The rocker axle of a lunar rover is held in its two bearings by one part on its inboard end, which also sets their preload. Distances run from the inboard face of the inner bearing towards the axle's free end.

- The axle has an M20 × 1 male thread that reaches 9 mm. A lever's hub starts there.
- The part presses on the bearing's inner ring only, 20 to 23.8 mm in diameter.
- A circlip lies from 0 to 1.2 mm, and its ears reach in to 23 mm diameter. It does not turn.
- The bearing block ends at 4 mm. A gasket fitted later has a 26 mm hole.
- Side thrust is up to 82 N, besides a light preload.
- The setting must be fine, made with the block already on the axle, and must survive launch vibration.
- Yearly need: 4.

The circlip's ears decide the shape. A nose 22.4 mm in diameter and 2.5 long passes inside them with 0.3 mm to spare on each side and presses on the inner ring. Behind it the body widens to 25 mm, still 1.3 mm clear of the clip and small enough for the gasket's 26 mm hole. The whole nut is 8 mm long and stops 1 mm short of the lever.

Only 4 mm of the nut stands out of the block, which is little for flats and a spanner. Four radial 2.6 mm holes take a pin spanner instead. They lie 2.5 mm from the free end, just outside the block, so they can be reached until the gasket goes on.

The 1 mm pitch gives a fine setting, after which the thread is staked with epoxy. With 82 N on eight turns, 6061 is ample. Bore, thread and nose are turned in one chucking, so the pressing face is square to the thread. The holes are drilled in a jig.

CAD program (FreeCAD, mm):

```python
"""Preload nut. z runs from its free end to the face that presses on the bearing, at z = 8; the brief's distances run from that face the other way."""

import math
import FreeCAD as App
import Part
from FreeCAD import Vector

LEAD = 0.4  # lead-in chamfers
PIVOT_BEARING = (20, 32, 7)
NUT_L = 8
NUT_D = 25


def polar(r, degrees):
    return r * math.cos(math.radians(degrees)), r * math.sin(math.radians(degrees))


def drilled(shape, places, d, depth):
    return shape.cut([Part.makeCylinder(d / 2, depth, point, -outward) for point, outward in places])


def radial(r, z, angles):
    return [(Vector(*polar(r, a), z), Vector(*polar(1, a), 0)) for a in angles]


lead_in = Part.makeCone(NUT_D / 2 - LEAD, NUT_D / 2, LEAD)
rim = Part.makeCylinder(NUT_D / 2, 5.5 - LEAD, Vector(0, 0, LEAD))
nose = Part.makeCylinder(22.4 / 2, NUT_L - 5.5, Vector(0, 0, 5.5))
bore = Part.makeCylinder(PIVOT_BEARING[0] / 2, NUT_L + 2, Vector(0, 0, -1))

nut = lead_in.multiFuse([rim, nose]).removeSplitter().cut(bore)
nut = drilled(nut, radial(NUT_D / 2, 2.5, (0, 90, 180, 270)), 2.6, 4)  # for a pin spanner

result = nut.removeSplitter()
Part.show(result)
```
